- Lets the user see how full a spreader's hopper is without taking off its cloth rain cover.
- Neighbour: the cover's top, flat coated cloth 1 mm thick, with an opening of 434 x 244 mm and corners of 28 mm radius. The window is sewn to it all round.
- Datum: the cloth's outer face. Nothing stands above it.
- The cover is level at work. Parked on its stand, the spreader leans back 11 degrees, and the cover with it.
- Nothing supports the middle from below.
- Rain must run off, and must not find its way in at the seam.
- It gets folded and pushed about when the cover comes off.
- Sun, cold, fertiliser dust.
- Yearly need: 20,000.

The piece has to be clear, take a needle, and fold with the cover. Clear PVC film of 0.5 mm does all three; a rigid sheet would crack at the stitches.

Flat film over an opening this large would sag and hold a puddle. So the film is heat formed to a low peak, 35 mm high, with a small flat of 28 x 18 mm on top. That gives a fall of about 10 degrees along the window and 17 degrees across it while the cover is level.

The parked spreader sets that height, since its lean takes 11 degrees off the front slope. A peak of 22 mm falls only 11 degrees across, so rain would stand there; 35 mm leaves a fall of 6 degrees.

Nor can soft film this thin be trusted to hold its peak up alone. Pushed in by a hand or by rain on a warm day, it would turn into a dish, which holds about 1.3 litres of water while the cover is level. So a bow of 4 mm stainless wire, from the middle of the hopper's front rim to the middle of its back rim, carries the peak. From there the film runs straight to its edge on every side, and has no slack to sag into.

The bow is asked of the hopper's designer. Just inside each rim it drops 4 mm to pass under the cloth, and from the opening's edge it follows the film's underside up to the flat, where its top is 36 mm above the rim. Its ends lie 100 mm along the rim, one to the left and one to the right, or the bow tips over. Their tips are turned down 10 mm into two moulded holes of 4.5 mm in the rim's flat top, or the cover drags the bow off when it is pulled on. The wire is hard-drawn spring wire: a push of 50 N in the middle stresses it to about 770 MPa, and soft wire would stay bent. The bow stays on the hopper when the cover comes off, so the window still folds.

Round the peak runs a flat border that laps the cloth by 10 mm, room for a seam clear of both edges. It lies on the outside of the cloth, so at the back and the ends water runs from film to cloth like rain over a tile. At the front it doesn't when the spreader is parked: there the cloth drains against the film's edge. The needle holes also go through film and cloth all round. Left bare, the seam would let rain in, so after sewing its stitches and the film's edge are coated with a flexible seam sealer that bonds to PVC and to the cloth's coating. Its outline is a plain rectangle of 454 x 264 mm, quick to trim.

The part in CadQuery (millimetres); the wire bow is a piece of its own, and the seam sealer isn't drawn:

```python
"""Window. It laps the opening's edge, and is formed to a low peak that a wire bow holds up.

The cloth's outer face lies at z = 582, not at z = 0; x runs along the window, y across it and z up.
"""

import cadquery as cq

TOP_Z = 581
RIM_X = 312
RIM_Y = 217
CLOTH = 1
FILM = 0.5
LAP = 10
WINDOW_INSET, WINDOW_R, PEAK_Z = 95, 28, 617  # high enough to shed rain when the cover leans back 11 degrees

# height, half width, half depth and corner radius
OPENING = (TOP_Z + CLOTH, RIM_X - WINDOW_INSET, RIM_Y - WINDOW_INSET, WINDOW_R)
PEAK = (PEAK_Z, 14, 9, 8)


def lofted(rows):
    """A body through rounded rectangles: rows of height, half width, half depth and corner radius."""
    sections = [
        cq.Sketch().rect(2 * x, 2 * y).vertices().fillet(r).moved(cq.Location((0, 0, z)))
        for z, x, y, r in rows
    ]
    return cq.Workplane("XY").placeSketch(*sections).loft(ruled=True)


def window_peak(t):
    return lofted([OPENING, PEAK]).translate((0, 0, t))


window = (
    cq.Workplane("XY", origin=(0, 0, OPENING[0]))
    .rect(2 * (OPENING[1] + LAP), 2 * (OPENING[2] + LAP))
    .extrude(FILM)
    .union(window_peak(FILM))
    .cut(window_peak(0))
)

result = window
```
